In a robot's wrist this case holds the fixed ring of a strain wave gear and forms the journal on which the wrist tilts. Peak torque is 137 N m. Depths run inward from the ring's seat:

- Gear ring: 85 mm across, fixed by twelve M4 screws on a 75 mm circle. Its turning cup, 63.1 mm across, reaches 21.8 mm deep; from there a boss up to 43 mm across goes on inward.
- Fork: 90 mm pocket with its floor at 8 mm and twelve M3 threads on an 82 mm circle. Behind it is a 75 mm hole through a 6 mm wall.
- Crossed roller bearing 70 × 86 × 8 mm, from 17.8 to 25.8 mm. Its inner ring sits on the case.
- A retainer with a 45 mm bore and eight M3 threads on a 55 mm circle clamps that ring from the inner end. Its spigot reaches 0.8 mm into the ring.
- Grease must not reach the belt outside.

400 needed yearly.

Journal and fork pilot must run true to each other, so both are turned in one chucking. Between the 70 mm journal and the 65 mm bore only 2.5 mm of wall remains, hence C45 steel.

A 74 mm collar passes the fork's hole and stops the bearing ring. The journal ends 1 mm short of the bearing's far side, 0.2 mm clear of the retainer's spigot, so the retainer clamps the ring and not the case.

An inner rim, 2.5 mm thick with a 45 mm hole, takes the retainer's screws. They are countersunk, because the gear's cup turns 0.5 mm above.

The twelve M3 heads are sunk below the ring's seat, midway between the M4 threads. At about 4 kN each they hold 12 × 4,000 × 0.12 × 0.041 = 236 N m by friction. A 3 mm lip centres the gear ring, and an O-ring in a 1.15 mm step under it keeps the grease in.

The part in CadQuery (millimetres):

```python
"""Spline case."""

import cadquery as cq

LEAD = 0.8  # lead-in of bores and spigots
PLAY = 0.04  # comes off a spigot that slides into its bore
CLEARANCE = {3: 3.4, 4: 4.5, 5: 5.5, 6: 6.6, 8: 9, 10: 11}
SUNK_HEAD = {3: (6.72, 2)}  # ISO 10642: across, key

FACE_RING_CORD, FACE_RING_STEP = 1.5, (2, 1.15)  # O-rings between flat faces; their step or groove: wide, deep
SET_RING = (85, 10)
SET_SCREWS = (75, 12)
SEAT_5_Y = 66
TILT_SIDE = 48
ROLLER_BEARING = (70, 86, 8)
CLAMP_GAP = 0.2
RETAINER = (74, 45, 55, 8)
RETAINER_THICK = 2.5
RETAINER_PILOT = 0.8
BEARING_Y = TILT_SIDE + CLAMP_GAP
CASE_FLANGE, CASE_COLLAR, CASE_BORE, CASE_NECK, CASE_CIRCLE, SET_LIP = (90, 8), 74, 65, 4.15, 82, 3  # spline case
CASE_RING = 66  # O-ring under the circular spline, which keeps the grease from the belt
RETAINER_Z = BEARING_Y - ROLLER_BEARING[2] - SEAT_5_Y
CASE_END_Z = RETAINER_Z + RETAINER_PILOT + CLAMP_GAP


def spline_case_profile():
    """z = 0 carries the circular spline; the flange sits in the fork, and the journal in the crossed roller bearing. The rim in its end takes the retainer's screws."""
    r, seat, inner, journal, collar = (CASE_FLANGE[0] - PLAY) / 2, SET_RING[0] / 2, CASE_BORE / 2, (ROLLER_BEARING[0] - PLAY / 2) / 2, CASE_COLLAR / 2
    under, shoulder, end, rim = -CASE_FLANGE[1], BEARING_Y - SEAT_5_Y, CASE_END_Z, RETAINER[1] / 2
    neck, floor = under - CASE_NECK, end + RETAINER_THICK
    step, deep = CASE_RING / 2 + FACE_RING_CORD, FACE_RING_STEP[1]
    return [(rim, end), (journal - LEAD, end), (journal, end + LEAD), (journal, shoulder), (collar, shoulder), (collar, neck), (journal, neck), (journal, under), (r - LEAD, under), (r, under + LEAD), (r, SET_LIP),
            (seat + 0.5, SET_LIP), (seat, SET_LIP - 0.5), (seat, 0), (step, 0), (step, -deep), (inner, -deep), (inner, floor), (rim, floor)]


case = cq.Workplane("XZ").polyline(spline_case_profile()).close().revolve(360, (0, 0, 0), (0, 1, 0))

# Screws into the fork, counterbored
case = (
    case.copyWorkplane(cq.Workplane("XY", origin=(0, 0, SET_LIP)))
    .polarArray(CASE_CIRCLE / 2, 180 / SET_SCREWS[1], 360, SET_SCREWS[1])
    .cboreHole(CLEARANCE[3], 6, SET_LIP + 3.5)
)

# M4 threads for the circular spline, through the flange only
case = (
    case.copyWorkplane(cq.Workplane("XY"))
    .polarArray(SET_SCREWS[0] / 2, 0, 360, SET_SCREWS[1])
    .hole(4, CASE_FLANGE[1])
)

# Retainer screws, countersunk in the rim
case = (
    case.copyWorkplane(cq.Workplane("XY", origin=(0, 0, CASE_END_Z + RETAINER_THICK)))
    .polarArray(RETAINER[2] / 2, 180 / RETAINER[3], 360, RETAINER[3])
    .cskHole(CLEARANCE[3], SUNK_HEAD[3][0], 90)
)

result = case
```
